Needle valve for mixed adhesive: this is the moving part that shuts the flow just above the needle.

Heights are from the seat, a round edge 1.6 mm in diameter in a plastic body.
- Above the seat the channel is 4.5 mm wide up to 19.4 mm, then a sealing bore of 3.06 mm up to 33.4 mm.
- The drive's rod end is at 69.4 mm when shut and presses straight down.
- For the return stroke, a plastic coupler grips from the sides with two lips, between 65.4 and 67.4 mm. The gap between them is 1.6 mm and springs open to let 2.2 mm through; above them is a space 5 mm wide.
- Force: 47 N down, 40 N up. Lift: 4 mm.
- It comes out sideways with the body, without a tool, and is wiped with solvent.
- One per machine, 120 machines a year.

The sealing bore calls for a smooth 3 mm rod, so I use bright stainless 303 bar of that size and leave its surface alone. Solvent doesn't hurt it, and only the two ends are turned.

The tip tapers from 3 mm to 1 mm over 2 mm. It meets the 1.6 mm edge 0.6 mm above its end, so it centres itself and seals on a line. Lifted by 3.8 mm, it leaves the outlet fully open.

The upper end stops at the drive's rod, which makes the stem 70 mm long. A neck 2.2 mm in diameter and 2.4 mm long takes the coupler's 2 mm lips with 0.2 mm to spare below them and 0.2 mm above, under a head 1.8 mm high. Lips and rod end leave the head exactly 2 mm, so a head of 2 mm would have no play, and one turned slightly too high wouldn't slide in. The play takes 0.2 mm from the drive's lift of 4 mm, which is why the tip lifts by 3.8 mm. The weakest section is where the tip meets the seat's edge, 1.6 mm in diameter: 47 N on 2.0 mm² is 23 MPa. The neck, with 3.8 mm², carries 12 MPa. Stainless 303 yields only at about 200 MPa. As a column 69 mm long between pinned ends, the rod would hold about 1.6 kN, so it stays straight.

The model, in OpenSCAD:

```openscad
// Valve stem, tip down; z = 0 lies 7.4 mm above the seat.

$fn = 96;

STEM_D = 3;
STEM_Z = [-8, 62];
STEM_NECK = 2.2;
STEM_HEAD = 1.8;  // 0.2 less than the room between the coupler's lips and the rod's end
COUPLER_Z = [58, 66, 71];

tip = STEM_Z[0];
top = STEM_Z[1];
r = STEM_D / 2;
neck = [COUPLER_Z[0] - 0.2, top - STEM_HEAD];

// Revolves corners [radius, z] about z.
module lathe(points) {
    rotate_extrude() polygon(points);
}

lathe([
    [0, tip],
    [0.5, tip],
    [r, tip + 2],
    [r, neck[0]],
    [STEM_NECK / 2, neck[0]],
    [STEM_NECK / 2, neck[1]],
    [r, neck[1]],
    [r, top - 0.3],
    [r - 0.3, top],
    [0, top]
]);
```
